A robot arm's round foot, 149 mm across with a 6 mm thick edge, has to stand on a square column, and this part joins the two. Measured from the arm's axis, the foot has four M8 clearance holes on a 132 mm circle at 45°, 135°, 225° and 315°, and two 8 mm dowels on the same circle at 90° and 270°; the column offers four M8 threads on a 70.7 mm circle at 77°, 167°, 257° and 347°, under a loose 10 mm end plate that must be clamped as well. The arm tips the joint with up to 150 N m in any direction, the foot must sit flat with nothing standing proud under it, the place gets splashed, and 1,500 are needed a year.

The two screw patterns do not line up, so one set has to disappear inside the plate. I turn a disc from 6061-T6 bar, 150 mm across, which carries the whole foot, and face both sides on the lathe so that the arm stands true.

The column screws go down from above in 15 mm counterbores, 11 mm deep. An M8 head is 8 mm high, so it ends 3 mm below the surface. That leaves 14 mm of plate under the heads. Tipping by 150 N m along the screws' 70.7 mm diagonal pulls one of them with 2.1 kN, which is little for M8.

The foot's bolts screw into the plate itself. At 25 mm thick it offers more than two diameters of M8 thread, which aluminium needs for a bolt that is tightened again at each move. The dowel holes are 7.98 mm, so the pins press in here and stay when the arm is lifted off. Both rims have a 1 mm chamfer.

The part in build123d (millimetres):

```python
"""Deck plate."""

import math
from build123d import *

BASE_TURN = -32
CLEAR = {2: 2.4, 3: 3.4, 4: 4.5, 6: 6.6, 8: 8.5}
COUNTERBORE = {2: 4.3, 3: 6, 4: 7.5, 8: 15}
TIGHT = 0.02
COLUMN_SLOTS = 50
DECK_D = 150
DECK_T = 25
DECK_GRIP = 14
BASE_PCD = 132
BASE_DOWEL = 8


def sin(angle):
    return math.sin(math.radians(angle))


def cos(angle):
    return math.cos(math.radians(angle))


def polar(radius, angles):
    return [(radius * cos(a), radius * sin(a)) for a in angles]


def bolt_circle(pcd, count):
    """Evenly spaced places that straddle the X axis."""
    return polar(pcd / 2, [(k + 0.5) * 360 / count for k in range(count)])


def chamfered(outside, inside):
    """A turned outline, as two rows of (diameter, z) with z rising. A third number chamfers that corner."""
    loop, rows = [*outside, *inside[::-1]], ([], [])
    for k, (d, z, *edge) in enumerate(loop):
        for d2, z2, *_ in (loop[k - 1], loop[(k + 1) % len(loop)]) if edge else [(d, z)]:
            share = edge[0] / math.hypot((d2 - d) / 2, z2 - z) if edge else 0
            rows[k >= len(outside)].append((d + (d2 - d) * share, z + (z2 - z) * share))
    return rows[0], rows[1][::-1]


def half_section(outside, inside=None):
    """The sketch that is revolved about Z; without an inside the piece is solid."""
    outside, inside = chamfered(outside, inside or [(0, outside[0][1]), (0, outside[-1][1])])
    with BuildSketch(Plane.XZ, mode=Mode.PRIVATE) as sketch:
        Polygon(*[(d / 2, z) for d, z in [*outside, *inside[::-1]]], align=None)
    return sketch.sketch


BASE_BOLTS, BASE_DOWELS = bolt_circle(BASE_PCD, 4), polar(BASE_PCD / 2, (90, 270))
DECK_SCREWS = polar(COLUMN_SLOTS / math.sqrt(2), [a - BASE_TURN for a in (45, 135, 225, 315)])
DECK_OUTLINE = ([(DECK_D, 0, 1), (DECK_D, DECK_T, 1)], [(0, 0), (0, DECK_T)])

with BuildPart() as piece:
    revolve(half_section(*DECK_OUTLINE), Axis.Z)
    with Locations((0, 0, DECK_T)):
        with Locations(*DECK_SCREWS):
            CounterBoreHole(CLEAR[8] / 2, COUNTERBORE[8] / 2, DECK_T - DECK_GRIP)
        with Locations(*BASE_BOLTS):
            Hole(8 / 2)
        with Locations(*BASE_DOWELS):
            Hole((BASE_DOWEL - TIGHT) / 2)

result = piece.part
```
